We need 50,000 a year of the gold-coloured ring that carries the lid of an egg-shaped trinket box, hinges on a fixed ring, snaps onto its spring and gives the thumb a hold. From the fixed ring's top face and the egg's axis, x to the front, the lid's edge (radius 27.8 to 29.8) is glued on 1.0 mm up; the fixed ring has beads to radius 31.2, lips to radius 27.4, a front pad 0.2 high, a 4.8 mm knuckle for a 1.5 x 10 mm spring pin at x -34.3, 0.5 up, a 10 mm wide stop face running down inboard at 60 degrees from 1.8 inboard of the pin and 0.7 below it, and a slot (x 22.4 to 26.0, 5.8 wide) over a 0.7 mm wire at x 23.2, 1.15 down, of 5.4 N/mm. It opens under 2 to 5 N, stops at 90 degrees and there takes 10 N at the front.

Hinge arms, thumb piece and catch all grow from one ring, so it is die-cast in zinc, drilled, tumbled, plated and lacquered. Soldering them on would mean several more joints to align.

The lid's edge stands on a 0.8 mm flange inside a band that leaves 0.2 mm for epoxy. An inner wall at the hinge grips it from the other side.

Two arms straddle the knuckle with 0.15 mm each side. Ribs make them 2 mm deep, for about 157 MPa under the 10 N push; 1 mm would see over 500 MPa. Heels on the knuckles meet the stop face. The pin's hole is blind, which sets its depth.

A six-petalled flower hangs in front of the band, so the thumb pushes up from below. Behind it a tongue passes through the slot. Its nib bends the wire by 0.75 mm at the crest, 4 N, and 0.45 mm when shut. Ramps of 30 degrees bring the opening force to an estimated 3.6 N.

CAD program (CadQuery, mm):

```python
"""Upper rim."""

from math import cos, radians, tan
import cadquery as cq

SHELL_R = 29.8
FLANGE_T = 0.8  # the rim's flange, on which each shell's edge stands
SEAM = 0.2  # between the shut flanges, so that the hinge can't hold the lid ajar
LID_Z = SEAM + FLANGE_T  # the lid's edge and the upper beads, above the split
LID_WALL = 2
GLUE_GAP = 0.2
SEAT_R = SHELL_R + GLUE_GAP
BAND_R = SEAT_R + 1
BAND_H = 2.2
ROOT_R = SEAT_R + 0.3  # arms and neck start here, inside the band
UPPER_BORE = SHELL_R - LID_WALL - GLUE_GAP  # each flange just covers its shell's edge
BAND_FALL = (0.1, 0.3)  # how far its convex face falls back at the split and at the free edge
BAND_EDGE = 0.2
DRAFT = 2  # degrees
LEAN = tan(radians(DRAFT))
BEADS = 192
BEAD_R, BEAD_END_R, BEAD_H, BEAD_PROUD = 0.5, 0.15, 1.3, 0.2  # little barrels, sunk in the band
BRACE_T, BRACE_H, BRACE_ARC = 1.2, 3, 90  # at the hinge each shell's edge is glued between the band and an inner wall
PIN_X, PIN_Z = -34.3, 0.5
KNUCKLE_R = 1.7
HINGE_W, MIDDLE_W = 12, 4.8
SIDE_PLAY = 0.15  # each side
ARM_T, ARM_EDGE = 1, 0.15
RIB_W = 11.4  # ribs under the outer arms double their depth; the near one shows a little
PIN_D = 1.5
HOLE_DEPTH = 10.8  # the pin is driven to the bottom
OPEN = 90  # degrees
STOP_W = 10  # the near heel's corner and the stop's root show a little
STOP_X = 1.8
STOP_LAND = 0.2
STOP_SLOPE, HEEL_TIP = 60, 0.2
FLOWER_X, FLOWER_Z = 31.6, 0.3  # the middle of its back
FLOWER_R, FLOWER_T, FLOWER_DRAFT = 4.3, 1.6, 1
PETALS, PETAL_R, PETAL_ROUND = 6, 1.55, 0.7
HEART_R, HEART_T, WEB_R, WEB_T = 1.4, 1.8, 2.4, 1.4  # the boss among the petals, and the web between them
NECK_W, NECK_Z, NECK_H = 6.4, 0.5, 1.4
WIRE_D = 0.7
WIRE_X = 23.2
WIRE_Z = -FLANGE_T - WIRE_D / 2
PRELOAD, OVERLAP = 0.45, 0.3  # the nib bends the wire so far when shut, and so much further at its crest
TONGUE_X = 25.6
TONGUE_W = 5
TONGUE_ROUND = 0.4
TONGUE_DRAFT = 3
NIB_R, NIB_SLOPE, NIB_LEAD = 0.8, radians(30), 2  # its crest, both its ramps from upright, and its lead-in
CREST_X = WIRE_X + WIRE_D / 2 - PRELOAD - OVERLAP
NIB_Z = WIRE_Z - (NIB_R + WIRE_D / 2) * tan(NIB_SLOPE / 2) - OVERLAP / tan(NIB_SLOPE)


def has_bead(place):
    x, y, _ = place.toTuple()[0]
    return abs(y) > (NECK_W if x > 0 else HINGE_W) / 2 + BEAD_R


def beaded_ring(bore):
    """Flange on z = 0 and band above it; the beads stop short of the hinge and the flower."""
    bead = (
        cq.Workplane("XZ")
        .moveTo(-BEAD_END_R, -BEAD_H / 2)
        .threePointArc((-BEAD_R, 0), (-BEAD_END_R, BEAD_H / 2))
        .lineTo(0, BEAD_H / 2)
        .lineTo(0, -BEAD_H / 2)
        .close()
        .revolve(360, (0, 0, 0), (0, 1, 0))
        .val()
    )
    ring = (
        cq.Workplane("XZ")
        .moveTo(BAND_R - BAND_FALL[0], 0)
        .threePointArc((BAND_R, FLANGE_T), (BAND_R - BAND_FALL[1], BAND_H))
        .lineTo(SEAT_R + LEAN * (BAND_H - FLANGE_T), BAND_H)
        .lineTo(SEAT_R, FLANGE_T)
        .lineTo(bore, FLANGE_T)
        .lineTo(bore + LEAN * FLANGE_T, 0)
        .close()
        .revolve(360, (0, 0, 0), (0, 1, 0))
        .edges("%CIRCLE")
        .filter(lambda edge: edge.radius() > SEAT_R + BAND_EDGE)
        .fillet(BAND_EDGE)
    )
    brace = (
        cq.Workplane("XZ", origin=(bore, 0, 0))
        .polyline([
            (-BRACE_T, FLANGE_T), (LEAN * FLANGE_T - BRACE_T, 0), (BRACE_T, 0), (BRACE_T, FLANGE_T), (0, FLANGE_T),
            (-2 * LEAN * BRACE_H, FLANGE_T + BRACE_H), (LEAN * BRACE_H - BRACE_T, FLANGE_T + BRACE_H),
        ])
        .close()
        .revolve(BRACE_ARC, (-bore, 0, 0), (-bore, 1, 0))
        .rotate((0, 0, 0), (0, 0, 1), 180 - BRACE_ARC / 2)
    )
    beads = (
        cq.Workplane("XY", origin=(0, 0, FLANGE_T))
        .polarArray(BAND_R + BEAD_PROUD - BEAD_R, 180 / BEADS, 360, BEADS)
        .filter(has_bead)
        .eachpoint(lambda place: bead.moved(place), True)
    )
    return ring.union(brace).union(beads)


def flower_room():
    """All that lies in front of the flower's back, which is drafted both ways from the beads."""
    size = 2 * FLOWER_R
    lean = size * tan(radians(FLOWER_DRAFT))
    return (
        cq.Workplane("XZ", origin=(FLOWER_X, (size + 1) / 2, LID_Z))
        .polyline([(0, 0), (lean, -size), (size, -size), (size, size), (lean, size)])
        .close()
        .extrude(size + 1)
    )


def pillow(radius, height):
    body = cq.Workplane(obj=cq.Solid.makeCone(radius, radius - LEAN * height, height))
    return body.edges(">Z").fillet(PETAL_ROUND)


def flower():
    petal, heart = pillow(PETAL_R, FLOWER_T).val(), pillow(HEART_R, HEART_T)
    petals = (
        cq.Workplane("XY")
        .polarArray(FLOWER_R - PETAL_R, 90, 360, PETALS)
        .eachpoint(lambda place: petal.moved(place), True)
    )
    bloom = (
        cq.Workplane(obj=cq.Solid.makeCone(WEB_R, WEB_R - LEAN * WEB_T, WEB_T))
        .union(heart)
        .union(petals)
    )
    back = cq.Plane.named("YZ", (FLOWER_X, 0, FLOWER_Z))
    return cq.Workplane(obj=bloom.val().moved(back.location)).intersect(flower_room())


def tongue_room():
    """The tongue's drafted width, from the band to well in front of the nib."""
    bottom = NIB_Z - 2 * NIB_LEAD
    top_y = TONGUE_W / 2
    bottom_y = top_y - (LID_Z - bottom) * tan(radians(TONGUE_DRAFT))
    return (
        cq.Workplane("YZ", origin=(SEAT_R - 2 * TONGUE_W, 0, 0))
        .polyline([(-top_y, LID_Z), (-bottom_y, bottom), (bottom_y, bottom), (top_y, LID_Z)])
        .close()
        .extrude(2 * TONGUE_W)
    )


def tongue():
    apex, tip = CREST_X + NIB_R - NIB_R / cos(NIB_SLOPE), NIB_Z - NIB_LEAD
    ramps = [(apex + abs(z - NIB_Z) * tan(NIB_SLOPE), z) for z in (LID_Z, NIB_Z, tip)]
    hook = (
        cq.Workplane("XZ", origin=(0, TONGUE_W, 0))
        .polyline([
            *ramps, (TONGUE_X - (SEAM - tip) * tan(radians(TONGUE_DRAFT)), tip),
            (TONGUE_X, SEAM), (SHELL_R, SEAM), (SHELL_R, LID_Z),
        ])
        .close()
        .extrude(2 * TONGUE_W)
        .edges("|Y and (not (<X or >X))")
        .fillet(TONGUE_ROUND)
        .edges("|Y and <X")
        .fillet(NIB_R)
    )
    return hook.intersect(tongue_room())


def stop_face(z):
    """The point of the stop's face at this height, both measured from the pin."""
    return (STOP_X + (-z - PIN_Z - STOP_LAND) / tan(radians(STOP_SLOPE)), z)


def upper_casting():
    reach, under = -PIN_X - UPPER_BORE, KNUCKLE_R - ARM_T
    arms = (
        cq.Workplane("XZ", origin=(PIN_X, HINGE_W / 2, PIN_Z))
        .moveTo(0, KNUCKLE_R)
        .lineTo(reach, KNUCKLE_R)
        .lineTo(reach, under)
        .lineTo(KNUCKLE_R, under)
        .lineTo(KNUCKLE_R, 0)
        .threePointArc((-KNUCKLE_R, 0), (0, KNUCKLE_R))
        .close()
        .extrude(HINGE_W)
        .faces("|Y")
        .edges()
        .fillet(ARM_EDGE)
    )
    rib = (
        cq.Workplane("XZ", origin=(PIN_X, RIB_W / 2, SEAM))
        .rect(reach, KNUCKLE_R, centered=False)
        .extrude(RIB_W)
    )
    tip = stop_face(HEEL_TIP - KNUCKLE_R)
    heel = (  # drawn as it lies when the lid is open
        cq.Workplane("XZ", origin=(PIN_X, STOP_W / 2, PIN_Z))
        .transformed(rotate=(0, 0, -OPEN))
        .polyline([(0, 0), (0, -KNUCKLE_R), (tip[0] - HEEL_TIP, LEAN * STOP_X - KNUCKLE_R), tip, stop_face(0)])
        .close()
        .extrude(STOP_W)
    )
    arms = (
        arms.union(rib)
        .union(heel)
        .cut(cq.Workplane("XY").box(3 * SHELL_R, MIDDLE_W + 2 * SIDE_PLAY, 4 * KNUCKLE_R))
        .cut(cq.Workplane("XY", origin=(0, 0, -1.5 * BAND_H)).circle(ROOT_R).extrude(3 * BAND_H))
    )
    neck = (
        cq.Workplane("XY", origin=(ROOT_R, 0, NECK_Z))
        .box(FLOWER_X - SEAT_R, NECK_W, NECK_H, centered=(False, True, False))
    )
    clasp = neck.union(flower())
    return beaded_ring(UPPER_BORE).translate((0, 0, SEAM)).union(arms).union(clasp).union(tongue())


pin_hole = (  # blind in the near knuckle
    cq.Workplane("XZ", origin=(PIN_X, HINGE_W / 2, PIN_Z))
    .circle(PIN_D / 2)
    .extrude(HOLE_DEPTH)
)

result = upper_casting().cut(pin_hole)
```
